- Carries a dispensing machine's table slide. Datum: stroke middle u = 0, centre line v = 0, rail seat height 0 (mm).
- Rail: 15 wide, 430 long, at v -15; M4 at 60 pitch; needs a side stop.
- Motor, from below: u 190, v 15; pilot 38.1, M4 on a 47.14 square.
- Belt tensioner: M3 at u -202.5 and -215, v 9.5 and 20.5.
- Home sensor: M3 at u 125.5 and 142.5, v 37; its lead goes down.
- Cross members: u -152 and 68, tops at -9; M5 at v ±35.5; one 4 mm dowel each, 12 further back, v -35.5.
- End plates: u -223 and 219; M4 at v ±44.75, height 19.
- Deck sheets, 2 thick: inner edges at v ±49.8, undersides at 7.7, slid in from behind.
- The carriage passes at height 24.
- Load: 125 N, its centre up to 62 beyond the front member.
- 300 a year.

Nearly everything that this bed holds runs along its length, so one extruded channel in 6063-T6 can carry it. It is sawn to 442 mm, milled where the rail needs accuracy, drilled and left bare.

The floor is 6 mm thick, and 9 mm under the rail, where the M4 threads go right through. A 2.5 mm shoulder beside the seat gives the rail its straight edge.

The 4 mm walls end at height 23, 1 mm below the carriage. Their tops thicken to 8.5 mm to take the M4 end screws. Outside, two small flanges on each wall form a 2.7 mm groove for the deck sheet.

The section has about 85,000 mm4. With 125 N standing 62 mm beyond the front member, the bed dips 125 x 62² x 282 / (3 x 69,000 x 85,000), about 0.01 mm.

The part in build123d (millimetres):

```python
"""Y bed."""

import math
from collections import namedtuple
from functools import cache
from build123d import *

FRAME_REAR = 486
GROOVE_Z = 133.7
GROOVE_TOP = 136.4
CROSS_Y = (115, 335)
Y_TRAVEL = 300
Y_MID = 267
Y_SEAT = 126
RAIL_V = -15
BELT_V = 15
SENSOR_V = 37
WEB_TOP, WEB_BACK, LIP_W, WALL = -3, -9, 23, 4
RAIL_W = 15
RAIL_PITCH = 60
RAIL_SPARE = 130
MOTOR_HOLES = 47.14
MOTOR_PILOT = 38.1
MOTOR_PAST = 40
IDLER_PAST = 31
FORK_SLOT_AT = -21.5
FORK_SCREW_V = 5.5
ANCHOR_AT = -34
SENSOR_SHORT = 16
SENSOR_LEAD = 26
Y_FRONT = 44
BED_HALF = 49
BED_PORT = (44.75, 19)
LEFT = (-1, 0, 0)
RIGHT = (1, 0, 0)
DOWN = (0, 0, -1)
UP = (0, 0, 1)
STANDING = (Align.CENTER, Align.CENTER, Align.MIN)
COARSE = {3: 0.5, 4: 0.7, 5: 0.8, 6: 1}
CLEARANCE = {3: 3.4, 4: 4.5, 5: 5.5, 6: 6.6}
DRILL_POINT = 140
PIN_SLIP = 0.02
BED_ENDS = (Y_FRONT - Y_MID, FRAME_REAR - Y_MID)
Holes = namedtuple("Holes", "kind d at along depth blind pitch bore sink", defaults=(False, None, None, 0))


def clear(size, at, along, depth, **more):
    return Holes("drill", CLEARANCE[size], at, along, depth, **more)


def tapped(size, at, along, depth, blind=False, pitch=None, **more):
    return Holes("tap", size, at, along, depth, blind, pitch or COARSE[size], **more)


def dowel_holes(d, at, along, depth):
    return Holes("ream", d + PIN_SLIP, at, along, depth, sink=d + 0.8)


def core_of(row):
    """Diameter and depth that are drilled for a row."""
    if row.kind == "tap":
        return round(row.d - row.pitch, 1), row.depth + 2 * row.pitch * row.blind
    if row.kind == "ream":
        return round(row.d - 0.2, 1), row.depth + 0.5 * row.blind
    return row.d, row.depth


def square(pitch, x=0, y=0, z=0):
    return [(x + i * pitch / 2, y + j * pitch / 2, z) for i, j in ((-1, -1), (1, -1), (1, 1), (-1, 1))]


def rods(d, at, along, length, mode=Mode.ADD):
    with Locations(*[Plane(p, z_dir=along) for p in at]):
        Cylinder(d / 2, length, align=STANDING, mode=mode)


def outline(*corners):
    """A face through corners (x, y) or (x, y, radius)."""
    points, arcs = [Vector(c[0], c[1]) for c in corners], []
    for k, (corner, here) in enumerate(zip(corners, points)):
        back, on = (points[k - 1] - here).normalized(), (points[(k + 1) % len(points)] - here).normalized()
        if len(corner) > 2:
            half = math.radians(back.get_angle(on)) / 2
            leg, rise = corner[2] / math.tan(half), corner[2] / math.sin(half) - corner[2]
            arcs.append([here + back * leg, here + (back + on).normalized() * rise, here + on * leg])
        else:
            arcs.append([here])
    edges = []
    for arc, following in zip(arcs, arcs[1:] + arcs[:1]):
        if len(arc) > 1:
            edges.append(Edge.make_three_point_arc(*arc))
        if (arc[-1] - following[0]).length > 1e-6:
            edges.append(Edge.make_line(arc[-1], following[0]))
    face = Face(Wire(edges))
    return face if face.normal_at().Z > 0 else -face


def both_sides(half):
    return half + [(-c[0], *c[1:]) for c in reversed(half) if c[0]]


def cut_holes(table):
    for row in table.values():
        rods(row.d, row.at, row.along, row.depth, Mode.SUBTRACT)
        if row.blind:
            d, depth = core_of(row)
            if depth > row.depth:
                rods(d, row.at, row.along, depth, Mode.SUBTRACT)
            with Locations(*[Plane(p, z_dir=row.along).offset(depth) for p in row.at]):
                Cone(d / 2, 0, d / 2 / math.tan(math.radians(DRILL_POINT / 2)), align=STANDING, mode=Mode.SUBTRACT)
        if row.bore:
            rods(row.bore[0], row.at, row.along, row.bore[1], Mode.SUBTRACT)
        if row.sink:
            with Locations(*[Plane(p, z_dir=row.along) for p in row.at]):
                Cone(row.sink / 2, row.d / 2 - 0.1, (row.sink - row.d) / 2 + 0.1, align=STANDING, mode=Mode.SUBTRACT)


BED_SCREW_V, BED_DOWEL_U = 35.5, 12


def rail_holes(travel):
    count = round((travel + RAIL_SPARE) / RAIL_PITCH)
    return [RAIL_PITCH * (k - (count - 1) / 2) for k in range(count)]


def rail_seat(stock):
    """The raised seat on a channel's floor, from +v to -v, with the shoulder that the rail is pressed to."""
    edge = RAIL_V - RAIL_W / 2
    return [(RAIL_V + 10, WEB_TOP), (RAIL_V + 10, stock), (edge + stock, stock), (edge + stock, 2.5), (RAIL_V - 10, 2.5), (RAIL_V - 10, WEB_TOP)]


def channel_holes(travel):
    """Holes for the rail, motor, belt tensioner and home sensor."""
    web, motor, idler, sensor = WEB_TOP - WEB_BACK, travel / 2 + MOTOR_PAST, -travel / 2 - IDLER_PAST, travel / 2 - SENSOR_SHORT
    bolts = square(MOTOR_HOLES, motor, BELT_V, WEB_TOP)
    return {"rail": tapped(4, [(u, RAIL_V, 0) for u in rail_holes(travel)], DOWN, -WEB_BACK),
            "inner motor": tapped(4, [(u, v, 0) for u, v, _ in bolts[:2]], DOWN, -WEB_BACK),
            "outer motor": tapped(4, bolts[2:], DOWN, web),
            "tensioner": tapped(3, [(idler + u, BELT_V + s * FORK_SCREW_V, WEB_TOP) for u in (FORK_SLOT_AT, ANCHOR_AT) for s in (-1, 1)], DOWN, web),
            "sensor": tapped(3, [(sensor + s * 8.5, SENSOR_V, WEB_TOP) for s in (-1, 1)], DOWN, web),
            "sensor lead": Holes("drill", 12, [(sensor - SENSOR_LEAD, SENSOR_V - 3, WEB_TOP)], DOWN, web),
            "motor pilot": Holes("mill", MOTOR_PILOT + 0.1, [(motor, BELT_V, WEB_TOP)], DOWN, web)}


BED_HOLES = channel_holes(Y_TRAVEL) | {
    "cross member": clear(5, [(y - Y_MID, s * BED_SCREW_V, WEB_TOP) for y in CROSS_Y for s in (-1, 1)], DOWN, WEB_TOP - WEB_BACK),
    "dowel": dowel_holes(4, [(y + BED_DOWEL_U - Y_MID, -BED_SCREW_V, WEB_BACK) for y in CROSS_Y], UP, WEB_TOP - WEB_BACK),
    "front end": tapped(4, [(BED_ENDS[0], s * BED_PORT[0], BED_PORT[1]) for s in (-1, 1)], RIGHT, 10, True),
    "rear end": tapped(4, [(BED_ENDS[1], s * BED_PORT[0], BED_PORT[1]) for s in (-1, 1)], LEFT, 10, True)}


def y_bed_section(stock=0):
    out, inside, low, top = BED_HALF, BED_HALF - WALL, GROOVE_Z - Y_SEAT, GROOVE_TOP - Y_SEAT
    half = [(inside, WEB_TOP, 1), (inside, 13, 1), (40.5, 15, 1), (40.5, LIP_W, 1), (out, LIP_W, 1),
            (out, top + 2), (out + 4, top + 2, 0.5), (out + 4, top), (out, top), (out, low), (out + 6, low, 0.5), (out + 6, low - 3, 0.5), (out, low - 3),
            (out, WEB_BACK, 0.5)]
    return outline(*both_sides(half), *reversed(rail_seat(stock)))


@cache
def make_y_bed():
    with BuildPart() as bed:
        with BuildSketch(Plane.YZ.offset(BED_ENDS[0])):
            add(y_bed_section())
        extrude(amount=BED_ENDS[1] - BED_ENDS[0])
        cut_holes(BED_HOLES)
    return bed.part


result = make_y_bed()
```
